- Product: a submersible surge arrester with a column of ceramic discs in a rubber leg. This is the column's lower, earthed end.
- Datum: the lower face of the last disc, which is 36 mm across and bonded on. The leg ends 42 mm below it, and there a steel cap is clamped flat against this piece.
- A glass and epoxy winding, 39 mm across, grips the upper end and must pass 20 N m.
- The leg's rubber seals round a smooth 39 mm diameter over its last 8 mm.
- An M10 earth stud enters 20 mm from below. No water may pass along it to the discs.
- The whole column is screwed home from this end at 20 N m, with nothing but the stud standing out below.
- It carries 10 kA for 0.17 s. Make 20,000 a year.

One turned piece of tinned aluminium 6061-T6 serves as contact, seal face and tool grip.

At the top, a 36 mm neck 12 mm long, with a groove 4 mm wide and 1.5 mm deep, holds the winding, which ends flush at the 39 mm shoulder. The bond there sees about 0.9 MPa at 20 N m. The remaining 30 mm is plain 39 mm cylinder, which gives the rubber a seal face with no seam.

The stud's hole is blind. Its thread runs 3 mm past the stud and the drill 3 mm more, 26 mm in all, so 16 mm of solid metal stands between the hole and the discs.

Flats for a spanner would cut into the seal face. Two 5 mm holes, 6 mm deep and 27 mm apart, take a pin spanner in the end face instead. Each pin presses with 20 / 0.027 = 740 N, about 25 MPa on the hole's side. The cap covers them afterwards.

The part in build123d (millimetres):

```python
"""Ground plug, drawn upside down: the face on the discs at z = 0, the earthed end at the top, z = 42."""

from build123d import *

FOOT_END = -227
LUG_BOTTOM = -33
TAP_PAST = 3
DRILL_PAST = 3
CHAMFER = 0.5
DISC_D, DISC_H, DISCS, WRAP_T = 36, 34, 4, 1.5
MODULE_D = DISC_D + 2 * WRAP_T
GRIP_L, GRIP_GROOVE_W, GRIP_GROOVE_D = 12, 4, 33  # the wrap grips a grooved and knurled neck at each end of the column; the knurl isn't drawn
ELECTRODE_H = 16
SPANNER_D, SPANNER_L, SPANNER_R = 5, 6, 13.5  # holes for the pin spanner that tightens the module to 20 N m
COLUMN_TOP = LUG_BOTTOM - ELECTRODE_H
COLUMN_BOTTOM = COLUMN_TOP - DISCS * DISC_H
PLUG_H = COLUMN_BOTTOM - FOOT_END
CAP_T = 1
STUD_L = 55
STUD_D = 10
STUD_PITCH = 1.5
STUD_PROUD = 34
STUD_GRIP = STUD_L - STUD_PROUD - CAP_T


def turned(points, axis=Axis.Z):
    """The solid of an outline in the XZ plane, turned about the axis."""
    with BuildPart() as solid:
        with BuildSketch(Plane.XZ):
            Polygon(*points, align=None)
        revolve(axis=axis)
    return solid.part


def rod(d, z0, z1):
    return Solid.make_cylinder(d / 2, z1 - z0, Plane.XY.offset(z0))


def blind_thread(d, drill, screw_l):
    """The room of a tapped hole, from z = 0 down, for a screw that goes in by screw_l."""
    return rod(d, -screw_l - TAP_PAST, 0) + rod(drill, -screw_l - TAP_PAST - DRILL_PAST, 0)


def grip_outline():
    """(r, z) from the face on the discs, at z = 0, up the neck to the shoulder where the wrap ends."""
    r, groove_r, land = DISC_D / 2, GRIP_GROOVE_D / 2, (GRIP_L - GRIP_GROOVE_W) / 2
    return [(0, 0), (r - CHAMFER, 0), (r, CHAMFER), (r, land), (groove_r, land), (groove_r, GRIP_L - land), (r, GRIP_L - land), (r, GRIP_L), (MODULE_D / 2, GRIP_L)]


with BuildPart() as plug:
    add(turned([*grip_outline(), (MODULE_D / 2, PLUG_H - CHAMFER), (MODULE_D / 2 - CHAMFER, PLUG_H), (0, PLUG_H)]))
    with Locations((0, 0, PLUG_H)):
        add(blind_thread(STUD_D, STUD_D - STUD_PITCH, STUD_GRIP), mode=Mode.SUBTRACT)
        with PolarLocations(SPANNER_R, 2):
            Hole(SPANNER_D / 2, SPANNER_L)

result = plug.part
```
